A drone's full spray tank, 11 kg, lies loose in its cradles, and two of these pieces press it down so that it can't rattle. Each fills the 43 mm between the tank's flat top and the frame plate above. Measured from the tank's middle along its length, a fan housing ends at 40 mm and a tank stop begins at 94 mm, and the piece must stay between them; screw heads and nuts, which stand up to 7 mm out of the plate's underside, leave it only 52 to 81 mm there. Across the tank the flat top reaches 56 mm to each side. The tank shifts a little in every landing, the place gets damp, and 400 pieces are needed yearly.

The piece has to push all the time and still follow a tank that moves, so it is foam and not a hard block. It is 61 mm high when free and is squeezed by 18 mm, about 30%, in the 43 mm gap. That leaves travel both ways: it keeps pressing when the tank settles and can give when the tank rises.

It is 80 mm wide, so it stays on the flat of the tank. Cut from 25 mm sheet and stood on edge, it fits the 29 mm between the screws under the plate, and below them it leaves room to bulge in the 54 mm between fan and stop. A plain outline with 2 mm corners is cut straight from the sheet without a tool.

The model, in build123d:

```python
"""Tank pad, not squeezed, lying flat: x runs across the tank, the frame plate is at y = 0 with the tank toward -y, and z runs along the tank."""

from build123d import *

TOP_RAIL_Z = 539
RAIL_CLAMP_TOP = 24
FLOOR_Z = TOP_RAIL_Z + RAIL_CLAMP_TOP
TANK_H = 160
TANK_Z = 440
PAD_W = 80
PAD_T = 25
PAD_SQUEEZE = 18


def tank_pad_outline():
    with BuildSketch() as outline:
        RectangleRounded(PAD_W, FLOOR_Z - TANK_Z - TANK_H / 2 + PAD_SQUEEZE, 2, align=(Align.CENTER, Align.MAX))
    return outline.sketch


outline = tank_pad_outline()
thickness = PAD_T

with BuildPart() as plate:
    extrude(outline, amount=thickness, dir=(0, 0, 1))

result = plate.part
```
